This part closes the rear of a servo motor, holds the rear shaft bearing and carries the encoder. Distances run from its joint with the housing, plus to the rear.

- Housing: 90.5 mm bore; end face 97 mm round with corner blocks inside a 100 mm square; four M5 threads on a 106.5 mm circle, the first at 32°.
- Bearing: 47 mm outside, from −9 to +5. It must slide, as the warm aluminium housing outgrows the steel shaft by 0.1 mm, but not creep round. A wave washer behind it is 2 mm high when fitted.
- Shaft beyond: 12 mm.
- Encoder cover: seals at +9.5 on a 65.2 mm register, 4.6 deep; four M3 on an 84 mm circle at 45°. Its gasket runs round the register, and on the 90° side out to 49 mm, 38.4 mm wide.
- Encoder tether: two M3 at ±27.5 mm on the 0° line, seated at +14.5.
- Winding board: bore 57 mm; its leads end at −6.2.

Loads are 147 N radial and 155 N axial. IP65, about 100 °C, 20,000 a year.

Seats on both sides and a ribbed shell between them suit a pressure die casting in A380, turned from both faces. The end wall is 3 mm thick, 2.5 mm behind the bearing, with six ribs inside. Pockets core the thick corners of the rim.

The bearing's seat is 47.02 mm, so the ring slides. It runs 16 mm deep: 14 for the bearing and 2 for the washer. A groove at the bearing's middle takes an O-ring that keeps the ring from creeping. Less groove and chamfer, the pressure on the seat is only 147 / (47 × 11.4) = 0.3 MPa.

The spigot is 4.5 mm long and 0.04 mm under the housing's bore, with a groove for a 1.5 mm O-ring squeezed 20%. It stops short of the winding's leads. At the rear, a 65 mm pilot centres the cover, and two pads hold the tether 5 mm above the sealing face. The cover's threads are blind, so they open no leak path. Four 3.5 mm lugs take the M5 screws.

CAD program (CadQuery, mm):

```python
"""Rear shield, drawn about z, with +z to the rear. Its joint with the housing is at z = 146."""

import math
import cadquery as cq

FRAME = 100
REAR_Z = 146
REAR_FACE_Z = 155.5
BARREL_R = 48.5
BLOCK_SHORT, BLOCK_LONG, BLOCK_RELIEVED = 30.5, 32.5, 22.5  # each block's reach to either side; the last, behind a lug, clears the screw's head
TIE_R, TIE_ANGLE = 53.25, 32
REAR_LUG_T = 3.5
STOCK, BORE_STOCK = 0.5, 0.25  # on faces, and at the wide end of cored bores
DRAFT, CORE_DRAFT = 1.5, 3
SHIELD_WALL, SHIELD_RIB_W, SHIELD_RIBS = 3.5, 3.2, 6
SPIGOT_STOCK = 0.4
CAST_CORNER = 0.8
COVER_BOSS = 6.5
REAR_MOAT_R = 48.1
BAY_Y = 23
POCKET_WALL = 1.7
LEAD_IN = 0.5
PITCH = {2: 0.4, 2.5: 0.45, 3: 0.5, 4: 0.7, 5: 0.8}
CLEARANCE = {2: 2.4, 2.5: 2.9, 3: 3.4, 4: 4.5, 5: 5.5}
COVER_THREAD = 6.5
TETHER_THREAD = 6.5
REAR_BORE = 90.5
SPIGOT_L, SPIGOT_PLAY, SPIGOT_WALL = 4.5, 0.04, 3
O_GROOVE_W, O_GROOVE_AT, O_GLAND = 2.1, 1.2, 1.2
REAR_BEARING, REAR_BEARING_Z = (20, 47, 14, 28.6), 137
BEARING_SLIP = 0.02
REAR_WALL_Z = REAR_FACE_Z + STOCK - SHIELD_WALL
REAR_HUB_R = 26.4
CREEP_RING_Z = REAR_BEARING_Z + REAR_BEARING[2] / 2
WAVE_Z = REAR_BEARING_Z + REAR_BEARING[2]
WAVE_H = 2
STUB_D = 12
COVER_SCREW_R = 42
COVER_PILOT_D = 65
COVER_PILOT_BORE = 58
COVER_PILOT_Z = 159.5
TETHER_Z = 160.5
TETHER_FOOT_R = 27.5
TETHER_PAD = 6.5


def slope(degrees):
    return math.tan(math.radians(degrees))


def polar(radius, degrees):
    return radius * math.cos(math.radians(degrees)), radius * math.sin(math.radians(degrees))


def circle_of(radius, count, first=0):
    return [polar(radius, first + 360 * k / count) for k in range(count)]


def outline(corners):
    """A closed outline through (u, v) or (u, v, radius)."""
    flat = cq.Sketch().polygon([c[:2] for c in [*corners, corners[0]]])
    for u, v, radius in (c for c in corners if len(c) == 3):
        flat = flat.reset().vertices(cq.selectors.NearestToPointSelector((u, v, 0))).fillet(radius)
    return flat.reset()


def revolved(corners):
    """Half a section (r, z), revolved about z."""
    return cq.Workplane("XZ").placeSketch(outline(corners)).revolve(360, (0, 0, 0), (0, 1, 0))


def at(z):
    return cq.Workplane("XY", origin=(0, 0, z))


def around(part, count, first=0):
    """Copies of a part, turned about z."""
    return cq.Workplane("XY").newObject(
        [part.rotate((0, 0, 0), (0, 0, 1), first + 360 * k / count).val() for k in range(count)])


def smooth(z, steps):
    """A closed wire on station z, of lines and tangent arcs to each (x, y, kind); it starts at the last point, with a line."""
    path = at(z).moveTo(*steps[-1][:2])
    for x, y, kind in steps:
        path = path.lineTo(x, y) if kind == "line" else path.tangentArcPoint((x, y), relative=False)
    return path.close().val()


def on_circle(radius, y):
    """The point at height y on the right half of a circle."""
    return math.sqrt(radius ** 2 - y ** 2), y


def toward(point, radius):
    """The point on a circle in the direction of another point."""
    scale = radius / math.hypot(*point)
    return point[0] * scale, point[1] * scale


def drafted(shape, joint, bottom, top, degrees, *sizes):
    """A prism from station bottom to station top that narrows along +z; its outline is true to size at the joint."""
    wires = [shape(z, (z - joint) * slope(degrees), *sizes) for z in (bottom, top)]
    return cq.Workplane(obj=cq.Solid.makeLoft(wires, True))


def drill_depth(size, depth):
    return round(depth + 1.6 * PITCH[size], 1)


def tapped(part, places, z, size, depth):
    """Blind tapped holes below station z."""
    return (
        part.copyWorkplane(at(z))
        .pushPoints(places).hole(size, depth)
        .pushPoints(places).hole(size - PITCH[size], drill_depth(size, depth))
    )


TIES = circle_of(TIE_R, 4, TIE_ANGLE)
COVER_SCREWS = circle_of(COVER_SCREW_R, 4, 45)
TETHER_FEET = circle_of(TETHER_FOOT_R, 2)


def body_outline(z, inset, way, reach, corner):
    """One side of a block, with the barrel's rim up to the next block; way is 1 on the side of the block's screw, else -1."""
    barrel, core, side = BARREL_R - inset, 40 - inset, FRAME / 2 - inset
    hollow = on_circle(BARREL_R + 2, reach + 2)  # centre of the hollow corner
    seam = 45 + 1.5 * way  # between two blocks
    steps = [
        (side, reach - corner, "line"),
        (FRAME / 2 - corner, reach - inset, "arc"),
        (hollow[0], reach - inset, "line"),
        (*toward(hollow, barrel), "arc"),
        (*polar(barrel, seam), "arc"),
        (*polar(core, seam), "line"),
        (core, 0, "line"),
        (side, 0, "line"),
    ]
    return smooth(z, [(x, way * y, kind) for x, y, kind in steps])


def body(joint, lug_end, face):
    """The barrel's rim with four blocks in a pinwheel; each block reaches further on the side of its screw, as a lug."""
    short = drafted(body_outline, joint, joint, face, DRAFT, -1, BLOCK_SHORT, 2)
    lug = drafted(body_outline, joint, joint, lug_end, DRAFT, 1, BLOCK_LONG, 3.5)
    relieved = drafted(body_outline, joint, lug_end, face, DRAFT, 1, BLOCK_RELIEVED, 2)
    rim = cq.Workplane("XY")
    for part in (short, lug, relieved):
        rim = rim.union(around(part, 4), clean=False)
    return rim


def spigot(bore, face, way):
    """A spigot with its O-ring groove, from its tip to the face that it stands on."""
    r, root, z = (bore - SPIGOT_PLAY) / 2, bore / 2 - O_GLAND, lambda out: face + way * out
    return [(r - LEAD_IN, z(SPIGOT_L)), (r, z(SPIGOT_L - LEAD_IN)), (r, z(O_GROOVE_AT + O_GROOVE_W)), (root, z(O_GROOVE_AT + O_GROOVE_W)),
            (root, z(O_GROOVE_AT)), (r, z(O_GROOVE_AT)), (r, face)]


def moat_outline(z, inset):
    """It follows the spigot past one block, and widens into the block's thick corner."""
    ring, x, y = REAR_BORE / 2 + SPIGOT_STOCK, FRAME / 2 - POCKET_WALL, POCKET_WALL - BLOCK_SHORT
    end, r = BLOCK_RELIEVED - POCKET_WALL, 1.1
    inside, outside = ring + inset, REAR_MOAT_R - inset
    # centres of the corners on the two circles
    low, high = on_circle(ring + r, y + r), on_circle(ring + r, end - r)
    bay, outer = on_circle(REAR_MOAT_R + r, -BAY_Y - r), on_circle(REAR_MOAT_R - r, end - r)
    bay = on_circle(REAR_MOAT_R + r, r - BAY_Y)
    return smooth(z, [
        (x - r, y + inset, "line"),
        (x - inset, y + r, "arc"),
        (x - inset, -BAY_Y - r, "line"),
        (x - r, -BAY_Y - inset, "arc"),
        (bay[0], -BAY_Y - inset, "line"),
        (*toward(bay, outside), "arc"),
        (*toward(outer, outside), "arc"),
        (outer[0], end - inset, "arc"),
        (high[0], end - inset, "line"),
        (*toward(high, inside), "arc"),
        (*toward(low, inside), "arc"),
        (low[0], y + inset, "arc"),
    ])


def moat(joint, floor):
    """It cores a shield's rim round the spigot, at one block."""
    return drafted(moat_outline, joint, joint, floor, CORE_DRAFT).faces(">Z").edges().fillet(0.5)


def ribs(first, root, top):
    """A star of drafted ribs with round backs, from station root to station top."""
    half, tip = SHIELD_RIB_W / 2, SHIELD_RIB_W / 2 - abs(top - root) * slope(CORE_DRAFT)
    rib = (
        cq.Workplane("YZ", origin=(STUB_D, 0, 0))
        .placeSketch(outline([(-half, root), (half, root), (tip, top, 1), (-tip, top, 1)]))
        .extrude(FRAME / 2)
    )
    return around(rib, SHIELD_RIBS, first)


def bosses(places, diameter, top, root, draft=2):
    """Drafted bosses, with their narrow ends at station top."""
    height = abs(root - top)
    wide, way = diameter / 2 + height * slope(draft), math.copysign(1, root - top)
    return cq.Workplane("XY").newObject(
        [cq.Solid.makeCone(diameter / 2, wide, height, cq.Vector(x, y, top), cq.Vector(0, 0, way)) for x, y in places])


def is_corner(edge, part):
    middle = edge.positionAt(0.5)
    normals = [face.normalAt(middle) for face in part.Faces() if any(edge.isSame(own) for own in face.Edges())]
    return math.degrees(normals[0].getAngle(normals[-1])) > 15


def ribbed_room(inner, outer, floor, mouth, *standing):
    """The die's steel for a ring-shaped room, round the ribs and bosses that stand in it, with all its corners rounded.

    inner and outer are its radii at the floor and at the mouth.
    """
    steel = revolved([(inner[0], floor), (outer[0], floor), (outer[1], mouth), (inner[1], mouth)])
    for part in standing:
        steel = steel.cut(part)
    shape = steel.val()
    return (
        steel.edges()
        .filter(lambda edge: abs(edge.positionAt(0.5).z - mouth) > 0.01 and is_corner(edge, shape))
        .fillet(CAST_CORNER)
    )


def rear_shield_casting():
    """A ribbed shell; the bearing's seat, the shaft's eye and the rim's four blocks are cored."""
    joint, face, floor = REAR_Z - STOCK, REAR_FACE_Z + STOCK, WAVE_Z + WAVE_H - STOCK
    spigot_r, tip, hub_end, seat = REAR_BORE / 2 + SPIGOT_STOCK, joint - SPIGOT_L, REAR_BEARING_Z - STOCK, REAR_BEARING[1] / 2 - BORE_STOCK
    rim, eye, pilot, root = REAR_BORE / 2 - SPIGOT_WALL, STUB_D / 2 + 1 - BORE_STOCK, COVER_PILOT_D / 2 + STOCK, REAR_WALL_Z + 1
    room = ribbed_room((REAR_HUB_R + 0.6, REAR_HUB_R), (rim - 0.6, rim + 0.25), REAR_WALL_Z, hub_end - 0.5, ribs(30, root, REAR_Z + 1.5),
                       bosses(COVER_SCREWS, COVER_BOSS, REAR_Z + 0.5, root), bosses(TETHER_FEET, TETHER_PAD, REAR_WALL_Z - 2, root))
    pocket = moat(joint, REAR_WALL_Z)
    inside = revolved([
        (eye, floor), (seat - 0.65, floor, 0.8), (seat, hub_end), (rim - 1, hub_end), (rim - 1, tip), (spigot_r - 0.2, tip), (spigot_r, joint),
        (spigot_r + 1.8, joint), (spigot_r + 1.8, face), (pilot, face, 0.8), (pilot - 0.2, COVER_PILOT_Z), (COVER_PILOT_BORE / 2 + 0.4, COVER_PILOT_Z),
        (COVER_PILOT_BORE / 2, REAR_FACE_Z, 1.5), (eye - 0.3, REAR_FACE_Z)])
    return (
        body(joint, joint + REAR_LUG_T + STOCK, face)
        .cut(at(REAR_Z).cylinder(40, spigot_r - 1))
        .union(inside)
        .cut(room)
        .cut(around(pocket, 4))
        .union(bosses(TETHER_FEET, TETHER_PAD, TETHER_Z + STOCK, REAR_FACE_Z - STOCK, CORE_DRAFT))  # pads that hold the tether clear
    )


def rear_bearing_bore():
    r, floor, eye = (REAR_BEARING[1] + BEARING_SLIP) / 2, WAVE_Z + WAVE_H, STUB_D / 2 + 1
    return [(r + LEAD_IN, REAR_BEARING_Z), (r, REAR_BEARING_Z + LEAD_IN), (r, floor), (eye, floor), (eye, REAR_FACE_Z + STOCK)]


CREEP_GROOVE_R = REAR_BEARING[1] / 2 + O_GLAND


def cover_pilot():
    r = COVER_PILOT_D / 2
    return [(r - LEAD_IN, COVER_PILOT_Z), (r, COVER_PILOT_Z - LEAD_IN), (r, REAR_FACE_Z)]


far, tip = FRAME, REAR_Z - SPIGOT_L
shield = (
    rear_shield_casting()
    .cut(revolved([*spigot(REAR_BORE, REAR_Z, -1), (far, REAR_Z), (far, REAR_BEARING_Z - STOCK), (0, REAR_BEARING_Z - STOCK), (0, REAR_BEARING_Z),
                   (REAR_HUB_R + 2, REAR_BEARING_Z), (REAR_HUB_R + 2, tip)]))
    .cut(revolved([(0, REAR_BEARING_Z), *rear_bearing_bore(), (0, REAR_FACE_Z + STOCK)]))
    .cut(at(CREEP_RING_Z).cylinder(O_GROOVE_W, CREEP_GROOVE_R))
    .cut(revolved([(0, TETHER_Z), (cover_pilot()[0][0], TETHER_Z), *cover_pilot(), (far, REAR_FACE_Z), (far, TETHER_Z + STOCK), (0, TETHER_Z + STOCK)]))
)
shield = shield.copyWorkplane(at(TETHER_Z)).pushPoints(TIES).hole(CLEARANCE[5])
shield = tapped(shield, COVER_SCREWS, REAR_FACE_Z, 3, COVER_THREAD)
shield = tapped(shield, TETHER_FEET, TETHER_Z, 3, TETHER_THREAD)

result = shield
```
